The storage rack of a training machine stands on two posts. This part joins one post to the slotted base.

Requirements, from the post's centre line:

- Post: 30 x 30 mm, square-cut, with an M8 thread 20 mm deep up its middle.
- Base: flat. T-slots for M5 nuts run left to right, 25 mm in front of and 25 mm behind the centre line. Directly under the post is a seam without a slot.
- The rack must slide along the slots while it is aligned, then be tightened from above with the post in place.
- Weight: 30 N down.
- Jam: the machine's fork can push with 30 N to the rear, 384 mm above the base.
- It stands in full view of learners.

The shop makes 200 a year.

The post stands over a seam, so its foot must spread to the slots on both sides. A disc does that and needs only a lathe and a drill jig: 78 across, 8 thick, in 6061, anodised black.

The post is held by one M8 countersunk screw from below. Its head sinks 5 into the 8 mm, so the underside stays flat on the base, and a 25 mm screw reaches 17 into the post.

Four 5.5 holes lie at ±21 along the slots and ±25 across them. There the 9.5 heads clear the post and stay inside the 1 mm chamfer on the rim.

The jam gives 30 N x 384 mm = 11.5 N m. The disc tips about its rim, 64 from the far pair of screws, so each of these pulls 11,500 / 64 / 2 = 90 N, which is little for an M5.

CAD program (build123d, mm):

```python
"""Post flange."""

import math
from collections import namedtuple
from build123d import *

Z = Vector(0, 0, 1)
BOTH = (-1, 1)
CLEARANCE = {3: 3.4, 4: 4.5, 5: 5.5, 8: 9}
COUNTERBORE = {3: 6.5, 4: 8, 5: 9.5, 8: 15}
COUNTERSINK = 2.24  # ISO 10642, times the thread
SLOT_PITCH = 25
FLANGE_D, FLANGE_T, FLANGE_HOLE_X, FLANGE_CHAMFER = 78, 8, 21, 1
Bore = namedtuple("Bore", "at way d depth through thread thread_depth seat seat_depth sink fit ream ream_depth", defaults=(True, 0, 0, 0, 0, 0, False, 0, 0))


def clearance(m, at, way, depth, counterbore=0, sunk=False):
    """A through hole for a screw; at is its mouth on the side of the head."""
    return Bore(Vector(at), way, CLEARANCE[m], depth, seat=COUNTERBORE[m] if counterbore else 0, seat_depth=counterbore, sink=COUNTERSINK * m if sunk else 0)


def hole_section(hole):
    """(radius, depth) from the mouth down: countersink; counterbore, thread or reamed length; the hole; and the drill's point under a blind thread or dowel."""
    r, wide, deep = hole.d / 2, (hole.thread or hole.seat or hole.ream) / 2, hole.thread_depth or hole.seat_depth or hole.ream_depth
    if wide and deep >= hole.depth:
        r, wide = wide, 0
    top, point = wide or r, 0.3 * hole.d if (hole.thread or hole.ream) and not hole.through else 0
    mouth = [(hole.sink / 2, 0), (top, hole.sink / 2 - top)] if hole.sink else [(top, 0)]
    return [(0, 0), *mouth, *([(wide, deep), (r, deep)] if wide else []), (r, hole.depth), (0, hole.depth + point)]


def cut_holes(holes):
    add([Plane(hole.at, z_dir=hole.way) * Solid.revolve(outline_face(hole_section(hole), Plane.XZ), 360, Axis.Z) for hole in holes], mode=Mode.SUBTRACT)


def corners(outline):
    """For each (x, y) or (x, y, radius) of a closed outline: where its arc starts, its middle, its end, and the radius (negative if it turns right)."""
    points = [Vector(p[0], p[1]) for p in outline]
    for before, here, after, given in zip(points[-1:] + points, points, points[1:] + points[:1], outline):
        r = given[2] if len(given) > 2 else 0
        if not r:
            yield here, here, here, 0
            continue
        back, on = (before - here).normalized(), (after - here).normalized()
        half = math.acos(back.dot(on)) / 2
        middle = here + (back + on).normalized() * (r / math.sin(half) - r)
        yield here + back * (r / math.tan(half)), middle, here + on * (r / math.tan(half)), math.copysign(r, on.cross(back).Z)


def outline_face(outline, plane=Plane.XY, holes=()):
    def wire(points):
        arcs, edges = list(corners(points)), []
        for (start, middle, end, r), following in zip(arcs, arcs[1:] + arcs[:1]):
            if r:
                edges.append(Edge.make_three_point_arc(start, middle, end))
            if (following[0] - end).length > 1e-6:
                edges.append(Edge.make_line(end, following[0]))
        return Wire(edges)

    return plane * Face(wire(outline), [wire(hole) for hole in holes])


def turned(outline, axis=Axis.Z):
    """Revolves (radius, z) about z, or (x, radius) about x."""
    revolve(outline_face(outline, Plane.XZ), axis)


FLANGE_BOLTS = [clearance(5, (i * FLANGE_HOLE_X, j * SLOT_PITCH, FLANGE_T), -Z, FLANGE_T) for i in BOTH for j in BOTH]
FLANGE_CENTRE = clearance(8, (0, 0, 0), Z, FLANGE_T, sunk=True)

r = FLANGE_D / 2
with BuildPart() as flange:
    turned([(0, 0), (r, 0), (r, FLANGE_T - FLANGE_CHAMFER), (r - FLANGE_CHAMFER, FLANGE_T), (0, FLANGE_T)])
    cut_holes([FLANGE_CENTRE, *FLANGE_BOLTS])

result = flange.part
```
